Left half of a 3.7 kg model truck's rear gearbox, which also carries an arm. Datum, mm: x left from the joint face, y back from the front axle, z up from the floor.

Shafts (y,z):
- differential (335,48): shielded bearing 15×4 from x 13.2; gear 37.2; case 33; output shaft 5 leaves to the left, its joint 16.4 across from x 19.5
- idler (346.4,72.5): pin 5, ending x 10; gear 19.2
- top shaft (360.3,79.6): bearing 11×4 from x 6.5; gear 14.4; ends x 11

Gears reach x 5. Each mesh loads 200 N.

Joint screws 2.9: (343,87), (360,92), (359,60), (302,34), (358,39). Dowel 3×10: (306,44).
Arm pin 3: x 22, z 30; arm y 318.8–351.2, clips at y 313 and 357.
Chassis: underside z 52, stop y 296, cheek x 15.65, screws x 9, y 300 and 307.5.
Damper tower: face y 321, socket 6.3×2.3 and screw at x 9, z 72.
Bumper: face y 372, screw x 9, z 34.

Grease inside, grit outside. One a year.

So many faces in one piece would need a costly mould with slides. For one a year it is sintered from PA12, and both bearing seats and the holes for the idler's pin and the dowel are then bored in one set-up, which keeps the shafts parallel. Left as sintered, a hole can be 0.1 mm out, too much for a press fit.

The seats are 0.04 mm under the bearings, for a light press. The idler's pin and the dowel are pressed into this half in the same way. The idler feels both meshes, up to 400 N, and half of that comes here: 200 N over the 5 × 4.5 mm of pin behind the lead-in is 9 MPa.

The case follows the gears, with 0.6 mm round the largest and a 2.5 mm wall outside it. It is 15.5 mm deep, with a boss round the differential's bearing. The top shaft ends in a blind pocket, so no grit enters there.

Two lugs, 5.5 mm thick, hold the arm's pin at both ends. A 6 mm spigot takes the tower's shear off its screw. Pilot holes of 2.3 mm take the thread-forming screws.

The part in build123d (millimetres):

```python
"""Left gearbox half."""

import math
from build123d import *

WHEELBASE = 335
PILOT, CLEAR = 2.3, 3.2  # holes for 2.9 thread-forming screws in nylon
PLAY, LEAD = 0.3, 0.4  # between sintered nylon pieces that move; lead-in chamfers
PIN_BORE = 3.1
INNER_GRIP = 44
SMALL_BEARING = (5, 11, 4)
DIFF_BEARING = (10, 15, 4)
NYLON_PRESS = 0.04
R_INNER = (22, 30)
R_ARM_HALF = 16.2
R_TOWER_Y = (314, 321)
R_TOWER_SCREW, R_TOWER_SEAT_Z, SPIGOT = (9, 72), 90, (6, 2)
TAIL_SCREWS = [(x, y) for x in (-9, 9) for y in (300, 307.5)]
R_BUMPER_SCREW = (9, 34)
TOP_GEAR, IDLER, DIFF_GEAR = (0.6, 22), (0.6, 30), (0.6, 60)
GEAR_HALF = 5
IDLER_WAY = 65
TOP_WAY = 27
CASE_HALF, CASE_Y, CASE_FLOOR_Z, DIFF_ROOM_X, TOP_BEARINGS_X = 15.5, (296, 372), 26, 13.2, (6.5, -10)
IDLER_PIN_DEPTH, CASE_DOWEL, CASE_DOWEL_D, CASE_DOWEL_L = 11, (306, 44), 3, 10
PLATE_SCREWS = [(343, 87), (360, 92), (359, 60)]
FOOT_SCREWS = [(302, 34), (358, 39)]
DIFF_D = 33
TUB_Z = 52
ADD, CUT = Mode.ADD, Mode.SUBTRACT
X, Y, Z = Vector(1, 0, 0), Vector(0, 1, 0), Vector(0, 0, 1)


def polar(r, angle, about=(0, 0)):
    return about[0] + r * math.cos(math.radians(angle)), about[1] + r * math.sin(math.radians(angle))


def centres(a, b):
    return a[0] * (a[1] + b[1]) / 2


def tip(gear):
    return gear[0] * (gear[1] + 2) / 2


DIFF_AT = (WHEELBASE, 48)
IDLER_AT = polar(centres(DIFF_GEAR, IDLER), IDLER_WAY, DIFF_AT)
TOP_AT = polar(centres(IDLER, TOP_GEAR), TOP_WAY, IDLER_AT)


def section(axis, at):
    """The sketch plane across an axis: (y, z) on x, (x, z) on y, (x, y) on z."""
    return {"x": Plane.YZ.offset(at), "y": Plane.XZ.offset(-at), "z": Plane.XY.offset(at)}[axis]


def pull(sketch, axis, span, mode):
    extrude(sketch, span[1] - span[0], dir={"x": X, "y": Y, "z": Z}[axis], mode=mode)


def prism(axis, points, span, r=0, mode=ADD):
    """A polygon with rounded corners, extruded along an axis."""
    with BuildSketch(section(axis, span[0])) as outline:
        Polygon(*points, align=None)
        if r:
            fillet(outline.vertices(), r)
    pull(outline.sketch, axis, span, mode)


def discs(axis, points, d, span, mode=ADD):
    """Round bosses or holes along an axis."""
    with BuildSketch(section(axis, span[0])) as outline:
        with Locations(*points):
            Circle(d / 2)
    pull(outline.sketch, axis, span, mode)


def lead_in(axis, points, d, at, way, size=LEAD):
    """Chamfers the mouths of holes that run from the face at toward way."""
    inward = {"x": X, "y": Y, "z": Z}[axis] * way
    with Locations(*(Plane(section(axis, at).from_local_coords(p), z_dir=inward) for p in points)):
        Cone(d / 2 + size, d / 2, size, align=(Align.CENTER, Align.CENTER, Align.MIN), mode=CUT)


def bores(axis, points, d, span):
    """Holes for a pin, with a lead-in at each end."""
    discs(axis, points, d, span, CUT)
    for at, way in zip(span, (1, -1)):
        lead_in(axis, points, d, at, way)


def web(axis, circles, span, mode=ADD):
    """A plate whose edge is stretched round circles (a, b, radius), listed anticlockwise."""
    pairs = list(zip(circles, circles[1:] + circles[:1]))
    normals = [math.degrees(math.atan2(q[1] - p[1], q[0] - p[0]) - math.acos((p[2] - q[2]) / math.dist(p[:2], q[:2]))) for p, q in pairs]
    with BuildSketch(section(axis, span[0])) as outline:
        with BuildLine():
            for k, (p, q) in enumerate(pairs):
                CenterArc(p[:2], p[2], normals[k - 1], (normals[k] - normals[k - 1]) % 360)
                Line(polar(p[2], normals[k], p), polar(q[2], normals[k], q))
        make_face()
    pull(outline.sketch, axis, span, mode)


side = 1

span = lambda a, b: tuple(sorted((side * a, side * b)))
top_bearing = abs(TOP_BEARINGS_X[side < 0]) + SMALL_BEARING[2]
diff_bearing, drum = DIFF_ROOM_X + DIFF_BEARING[2], tip(DIFF_GEAR) + 3.1
tower, tower_screw = R_TOWER_Y[1], [(side * R_TOWER_SCREW[0], R_TOWER_SCREW[1])]
with BuildPart() as half:
    web("x", [(*DIFF_AT, drum), (*TOP_AT, 9.7), (*PLATE_SCREWS[1], 4), (*PLATE_SCREWS[0], 4)], span(0, 9))
    discs("x", [DIFF_AT], 2 * drum - 0.6, span(0, CASE_HALF))
    prism("x", [(CASE_Y[0], CASE_FLOOR_Z), (CASE_Y[1], CASE_FLOOR_Z), (CASE_Y[1], 40), (358, 44), (320, TUB_Z), (CASE_Y[0], TUB_Z)], span(0, CASE_HALF))
    discs("x", PLATE_SCREWS, 7.4, span(0, CASE_HALF))
    discs("x", [TOP_AT], 16, span(0, CASE_HALF))
    discs("x", [IDLER_AT], 10, span(0, 13))
    discs("x", [DIFF_AT], 20, span(0, diff_bearing + 1.3))
    prism("x", [(tower, 60), (tower + 13, 60), (tower + 13, 78), (tower + 4, R_TOWER_SEAT_Z), (tower, R_TOWER_SEAT_Z)], span(0, CASE_HALF - 1))  # seat for the tower
    discs("y", tower_screw, SPIGOT[0], (tower - SPIGOT[1], tower))
    for y in (WHEELBASE - INNER_GRIP / 2, WHEELBASE + R_ARM_HALF + PLAY):
        lug = (y, y + INNER_GRIP / 2 - R_ARM_HALF - PLAY)
        web("y", [(side * R_INNER[0], R_INNER[1], 4.5), (side * 14, R_INNER[1] + 0.5, 4.4)], lug)  # hinge lugs
        bores("y", [(side * R_INNER[0], R_INNER[1])], PIN_BORE, lug)
    for at, d, depth in ((DIFF_AT, 2 * tip(DIFF_GEAR) + 1.2, GEAR_HALF + 1), (DIFF_AT, DIFF_D + 1.6, DIFF_ROOM_X), (DIFF_AT, DIFF_BEARING[1] - NYLON_PRESS, diff_bearing), (DIFF_AT, DIFF_BEARING[1] - 2, 20),
                         (IDLER_AT, 2 * tip(IDLER) + 1.2, GEAR_HALF + 0.8), (TOP_AT, 2 * tip(TOP_GEAR) + 1, GEAR_HALF + 0.6), (TOP_AT, SMALL_BEARING[1] - NYLON_PRESS, top_bearing), (TOP_AT, 9, 12 if side > 0 else 20)):
        discs("x", [at], d, span(0, depth), CUT)
    discs("x", [IDLER_AT], 7, span(GEAR_HALF + 0.1, 7))
    discs("x", [IDLER_AT], SMALL_BEARING[0] - side * NYLON_PRESS, span(0, IDLER_PIN_DEPTH), CUT)  # the idler's pin and a dowel align the halves
    discs("x", [CASE_DOWEL], CASE_DOWEL_D - side * NYLON_PRESS, span(0, CASE_DOWEL_L / 2 + 1), CUT)
    discs("x", PLATE_SCREWS + FOOT_SCREWS, PILOT if side > 0 else CLEAR, span(0, CASE_HALF), CUT)
    for at, d, depth in ((DIFF_AT, DIFF_BEARING[1] - NYLON_PRESS, DIFF_ROOM_X), (TOP_AT, SMALL_BEARING[1] - NYLON_PRESS, GEAR_HALF + 0.6),
                         (IDLER_AT, SMALL_BEARING[0] - side * NYLON_PRESS, GEAR_HALF + 0.1), (CASE_DOWEL, CASE_DOWEL_D - side * NYLON_PRESS, 0)):
        lead_in("x", [at], d, side * depth, side)
    discs("y", tower_screw, PILOT, (tower - SPIGOT[1], tower + 10.5), CUT)
    discs("y", [(side * R_BUMPER_SCREW[0], R_BUMPER_SCREW[1])], PILOT, (CASE_Y[1] - 10, CASE_Y[1]), CUT)
    discs("z", [p for p in TAIL_SCREWS if p[0] * side > 0], PILOT, (TUB_Z - 11, TUB_Z), CUT)

result = half.part
```
